Each arm of a quadcopter needs a foot under its motor, held by the motor's own screws.

- The arm's flat underside is 17.5 mm above the ground; the arm is 3.5 mm thick.
- Four M3 x 8 screws with thread lock, heads 5.7 mm across and 1.65 mm high, come up from below through foot and arm into the motor. They must enter it by 2.5 to 3.5 mm.
- The screws lie on a circle of 16 to 19 mm, depending on the motor, 90 degrees apart.
- Tightening torque is 0.3 N m and must hold through vibration.
- The motor shaft's end may show through a 7.8 mm hole in the arm and needs air below it.
- An 800 g craft lands on concrete and grass, often on one foot first, and slides. Screw heads must not touch the ground.
- Quantity: 20,000 a year. Keep it light.

The screws fix the seat: 8 - 3.5 - 3 leaves 1.5 mm of plastic under each head. At 0.3 N m a screw pulls about 500 N on some 13 mm², or 39 MPa. Soft plastics would creep away under that, so the foot is PA6-GF30. Even this settles a little and lowers the pull; the thread lock then keeps the screws from turning loose.

Moulding suits 20,000 a year and asks for even walls. The foot is therefore a shell, cored from above, with a wall of 0.9 mm at the rim and the tip and 1.2 mm about halfway up, and a jacket of 0.9 mm round each screw bore. The open core also gives the motor shaft its room.

The outside is a dome, 28 mm across at the top and narrowing to a small flat tip, so it slides instead of digging in. The bores are 5.9 mm wide and keep the heads more than 14 mm above the ground. Bores and screw slots are stretched by 1.5 mm to suit every motor circle. The bores taper by half a degree, to leave the mould.

The part in FreeCAD (millimetres):

```python
"""Foot. Its tip is the origin."""

import math

import FreeCAD as App
import Part
from FreeCAD import Vector

FOOT_H = 17.5
M3_CLEAR = 3.2
MOTOR_CIRCLES = (16, 19)  # 22xx and 23xx motors, M3 on 16 to 19 mm
MOTOR_SLOT_R = sum(MOTOR_CIRCLES) / 4
MOTOR_SLOT_TRAVEL = (MOTOR_CIRCLES[1] - MOTOR_CIRCLES[0]) / 2
FOOT_D, FOOT_TIP_D = 28, 8
FOOT_DOME_R = 19.5
FOOT_RIM, FOOT_TIP_BLEND = 0.5, 2
FOOT_BORE_W, FOOT_BORE_DRAFT = 5.9, 0.5
FOOT_LIP = 0.3
FOOT_WALL, FOOT_COVE = 0.9, 0.4  # cored from above for even walls
FOOT_SEAT = 1.5  # a motor's usual M3 x 8 screw enters its base by 3
MOTOR_SEAT_Z = FOOT_H - FOOT_SEAT


def dome_centre(start, end, radius):
    """The centre of a dome's arc, which rises from start to end in the XZ plane."""
    chord = end - start
    inward = Vector(-chord.z, 0, chord.x).normalize()
    return (start + end) * 0.5 + inward * math.sqrt(radius**2 - (chord.Length / 2) ** 2)


def arc(start, end, centre):
    """The short arc from start to end."""
    middle = ((start + end) * 0.5 - centre).normalize() * (start - centre).Length
    return Part.Arc(start, centre + middle, end).toShape()


def revolved(edges):
    """The solid of a closed XZ profile turned about Z."""
    return Part.Face(Part.Wire(edges)).revolve(Vector(0, 0, 0), Vector(0, 0, 1), 360)


def slot(r, travel, width, z):
    """A radial slot's outline, its middle at r on the X axis."""
    near, far, half = r - travel / 2, r + travel / 2, width / 2
    return Part.Wire([
        Part.LineSegment(Vector(near, -half, z), Vector(far, -half, z)).toShape(),
        Part.Arc(Vector(far, -half, z), Vector(far + half, 0, z), Vector(far, half, z)).toShape(),
        Part.LineSegment(Vector(far, half, z), Vector(near, half, z)).toShape(),
        Part.Arc(Vector(near, half, z), Vector(near - half, 0, z), Vector(near, -half, z)).toShape(),
    ])


def bore(r, travel, width, z):
    """A slot that goes down from z by the foot's height and widens by the draft."""
    spread = 2 * FOOT_H * math.tan(math.radians(FOOT_BORE_DRAFT))
    return Part.makeLoft([slot(r, travel, width, z), slot(r, travel, width + spread, z - FOOT_H)], True, True)


def four(shape):
    """The shape at each of the four screws."""
    return [shape.rotated(Vector(0, 0, 0), Vector(0, 0, 1), angle) for angle in (45, 135, 225, 315)]


def foot_hollow(wall=FOOT_WALL):
    """The room inside the foot: its dome, less a jacket round each bore."""
    brim, floor = Vector(FOOT_D / 2 - wall, 0, FOOT_H), Vector(FOOT_TIP_D / 2 - wall / 2, 0, wall)
    hollow = revolved(
        Part.makePolygon([brim, Vector(0, 0, FOOT_H), Vector(0, 0, wall), floor]).Edges
        + [arc(floor, brim, dome_centre(floor, brim, FOOT_DOME_R + wall))]
    )
    jacket = bore(MOTOR_CIRCLES[0] / 2 + FOOT_D / 4, FOOT_D / 2, FOOT_BORE_W + 2 * wall, FOOT_H)
    hollow = hollow.cut(four(jacket)).removeSplitter()
    edges = [
        e for e in hollow.Edges
        if isinstance(e.Curve, Part.BSplineCurve) or abs(e.CenterOfMass.z - wall) < 0.001
    ]
    return hollow.makeFillet(FOOT_COVE, edges)


widest = FOOT_H - FOOT_RIM
hollow = foot_hollow()

tip, side = Vector(FOOT_TIP_D / 2, 0, 0), Vector(FOOT_D / 2, 0, widest)
top = Vector(FOOT_D / 2 - FOOT_RIM, 0, FOOT_H)
centre = dome_centre(tip, side, FOOT_DOME_R)

# The tip's blend touches the flat and the dome
blend_r = FOOT_DOME_R - FOOT_TIP_BLEND
blend_x = centre.x + math.sqrt(blend_r**2 - (centre.z - FOOT_TIP_BLEND) ** 2)
blend_centre = Vector(blend_x, 0, FOOT_TIP_BLEND)
blend_start = Vector(blend_x, 0, 0)
blend_end = centre + (blend_centre - centre) * (FOOT_DOME_R / blend_r)

foot = revolved(
    Part.makePolygon([top, Vector(0, 0, FOOT_H), Vector(0, 0, 0), blend_start]).Edges
    + [
        arc(blend_start, blend_end, blend_centre),
        arc(blend_end, side, centre),
        arc(side, top, Vector(FOOT_D / 2 - FOOT_RIM, 0, widest)),
    ]
)
foot = foot.cut(four(bore(MOTOR_SLOT_R, MOTOR_SLOT_TRAVEL, FOOT_BORE_W, MOTOR_SEAT_Z))).removeSplitter()
dome = max(foot.Faces, key=lambda face: face.Area)
foot = foot.makeFillet(FOOT_LIP, [e for e in dome.Edges if not isinstance(e.Curve, Part.Circle)])

screw_slot = Part.Face(slot(MOTOR_SLOT_R, MOTOR_SLOT_TRAVEL, M3_CLEAR, FOOT_H)).extrude(Vector(0, 0, -FOOT_SEAT))
foot = foot.cut(four(screw_slot))
foot = foot.cut(hollow).removeSplitter()

result = foot
Part.show(result)
```
